The base carries the tilting body of a hand-worked dividing head on a machine table. Datum: the tilt axis at mid-width, 128 mm above the table; x runs rearward along the table slots.
- Table: 16 mm T-slots, an M14 bolt front and rear. Two keys, 16 wide, enter the base 5 mm; M6 screws at x = −45 and 70.
- Body: a drum 114 wide, radius 82.5. Its central dovetail rib has radius 92, is 84 wide there, and has 20° flanks. Its front is cut flat at x = −36, so that it slides into the cradle from the side, turned 118° nose-down. In use it turns from 10° nose-down to 90° nose-up.
- Two round wedges, 35.9 × 31, at y = 25 to 56, 103 mm from the axis, 95° and 25° below +x. M12 bolts from the −y side pull each with 17 kN.
- Chuck, 152 mm across, starting at x = −72.
- An 18 mm bar leaves rearward along the axis.
- Pointer: two M4 screws on the +y face, radii 96 and 106, 10° below +x.
- Cut: 1,000 N at x = −194.
- Footprint within 240 × 130; coolant; 600 a year.

The base must be stiff and hold an accurate cradle, so it is sand-cast grey iron with the working faces machined. It covers 210 × 114 mm.

The front foot is only 23 mm thick, which lets the chuck pass about 12 mm above it at −10°. Behind it the cradle rises to 8 mm below the axis, and a notch of 27 mm radius lets the bar out.

The groove has 0.03 mm of play at the −y flank and 0.2 at the other. The wedges take up the play and pull the drum onto its seat. Their seats are 36 mm bores, 35 deep, with 13 mm holes for the bolts.

The table slots are open and 20 wide, because the keys do the locating. The front bolt must be screwed down into a T-nut, at the inner end of its slot: its head and washer stand 11.3 mm high, and at −10° the chuck passes 13 mm above the foot there. A nut and washer on a T-bolt would stand 15.3 mm high, and the chuck would hit them. A pocket 56 wide and 40 high gives access to the rear bolt. It leaves 3.8 mm of iron below the rear wedge's seat.

The model, in CadQuery:

```python
"""Base."""

from math import cos, radians, sin, sqrt, tan
import cadquery as cq


def polar(r, angle):
    return r * cos(radians(angle)), r * sin(radians(angle))


CENTRE_H, WIDTH = 128, 114
SIDE, SOLE = WIDTH / 2, -CENTRE_H
TOE, CRADLE_FRONT, HEEL = -91, -40, 119
FOOT_TOP, BASE_TOP = SOLE + 23, SOLE + 120
SLOT_W, SLOT_L = 20, 17
NOTCH_R = 27  # lets long bars pass out of the spindle
POCKET_W, POCKET_H, POCKET_L, POCKET_R = 56, 40, 34, 9  # room for the rear table bolt
TENON_W = 16
TENON_H = 10
TENON_XS = (-45, 70)
CLAMP_R, CLAMP_ANGLES = 103, (-95, -25)
CLAMPS = [polar(CLAMP_R, angle) for angle in CLAMP_ANGLES]
CLAMP_HOLE = 13
WEDGE_D = 36
WEDGE_SEAT = 35
SHOULDER_R = 82.5
RIM_R = 92
SEAT_R, FLOOR_R = SHOULDER_R + 0.02, RIM_R + 1.5
DOVETAIL_Y, DOVETAIL_ANGLE = 42, 20
SCALE_ZERO = -10
SCALE_SCREWS = (96, 106)
SCALE_HOLES = [polar(r, SCALE_ZERO) for r in SCALE_SCREWS]
COARSE = {4: 0.7, 5: 0.8, 6: 1, 8: 1.25, 10: 1.5, 12: 1.75}
TAP_DEPTH = {4: 9, 5: 11, 6: 12, 8: 16}
EDGE = 0.5


def tapped(body, plane, points, size):
    """A blind coarse thread, drilled three pitches deeper."""
    depth, pitch = TAP_DEPTH[size], COARSE[size]
    body = body.copyWorkplane(plane).pushPoints(points).hole(size, depth)
    return body.copyWorkplane(plane).pushPoints(points).hole(size - pitch, depth + 3 * pitch)


def flank_y(r):
    """Half the width of the dovetail at a radius."""
    return DOVETAIL_Y - (RIM_R - r) * tan(radians(DOVETAIL_ANGLE))


def cradle_section():
    """(radius, y) across the cradle: the near flank bears, the far one leaves play for the wedges."""
    lip = SEAT_R + 2.5
    flank = [(SEAT_R, DOVETAIL_Y + 1), (lip, flank_y(lip)), (FLOOR_R, flank_y(FLOOR_R))]
    return [(SEAT_R + 1, -SIDE), (SEAT_R, 1 - SIDE), *[(r, -y - 0.03) for r, y in flank],
            *[(r, y + 0.2) for r, y in flank[::-1]], (SEAT_R, SIDE - 1), (SEAT_R + 1, SIDE)]


base = (
    cq.Workplane("XZ")
    .polyline([(TOE, SOLE), (HEEL, SOLE), (HEEL, BASE_TOP), (CRADLE_FRONT, BASE_TOP),
               (CRADLE_FRONT, FOOT_TOP), (TOE, FOOT_TOP)])
    .close()
    .extrude(SIDE, both=True)
)
outside = base.shells().val()

notch = cq.Workplane("YZ").circle(NOTCH_R).extrude(HEEL)
pocket = (
    cq.Workplane("YZ", origin=(HEEL, 0, FOOT_TOP + POCKET_H / 2))
    .rect(POCKET_W, POCKET_H)
    .extrude(-POCKET_L)
    .edges("|X")
    .fillet(POCKET_R)
)
slots = (  # open slots for the table bolts
    cq.Workplane("XY", origin=(0, 0, SOLE))
    .pushPoints([(TOE, 0), (HEEL, 0)])
    .slot2D(2 * SLOT_L + SLOT_W, SLOT_W)
    .extrude(FOOT_TOP - SOLE)
)
tenon = cq.Workplane("XY", origin=(0, 0, SOLE)).box(2 * HEEL, TENON_W, TENON_H)
base = base.cut(notch).cut(pocket).cut(slots).cut(tenon)

# every outer edge but the inside corner between foot and cradle
corner = cq.Vector(CRADLE_FRONT, 0, FOOT_TOP)
base = (
    base.edges()
    .filter(lambda e: outside.distance(cq.Vertex.makeVertex(*e.positionAt(0.5).toTuple())) < 0.01
            and (e.Center() - corner).Length > 0.01)
    .chamfer(EDGE)
)

cradle = (
    cq.Workplane("XY")
    .polyline([*cradle_section(), (0, SIDE), (0, -SIDE)])
    .close()
    .revolve(360, (0, 0, 0), (0, 1, 0))
)
base = base.cut(cradle)

# the cradle's lip: EDGE down the flat front, less along the round
for r, y in ((FLOOR_R, 0), (SEAT_R, -50), (SEAT_R, 50)):
    z = -sqrt(r**2 - CRADLE_FRONT**2)
    lip = base.edges(cq.selectors.NearestToPointSelector((CRADLE_FRONT, y, z)))
    # the first length is set off on the first face of the edge
    first = lip.val().ancestors(base.val(), "Face").Faces()[0]
    if first.geomType() == "PLANE":
        base = lip.chamfer(EDGE, 0.7 * EDGE)
    else:
        base = lip.chamfer(0.7 * EDGE, EDGE)

tenon_floor = cq.Workplane("YX", origin=(0, 0, SOLE + TENON_H / 2))
base = tapped(base, tenon_floor, [(0, x) for x in TENON_XS], 6)

far_side = cq.Workplane("ZX", origin=(0, SIDE, 0))
clamps = [(z, x) for x, z in CLAMPS]
base = (
    base.copyWorkplane(far_side)
    .pushPoints(clamps)
    .cskHole(WEDGE_D, WEDGE_D + 2 * EDGE, 90, WEDGE_SEAT)
)
base = base.copyWorkplane(far_side).pushPoints(clamps).hole(CLAMP_HOLE)
base = tapped(base, far_side, [(z, x) for x, z in SCALE_HOLES], 4)

result = base
```
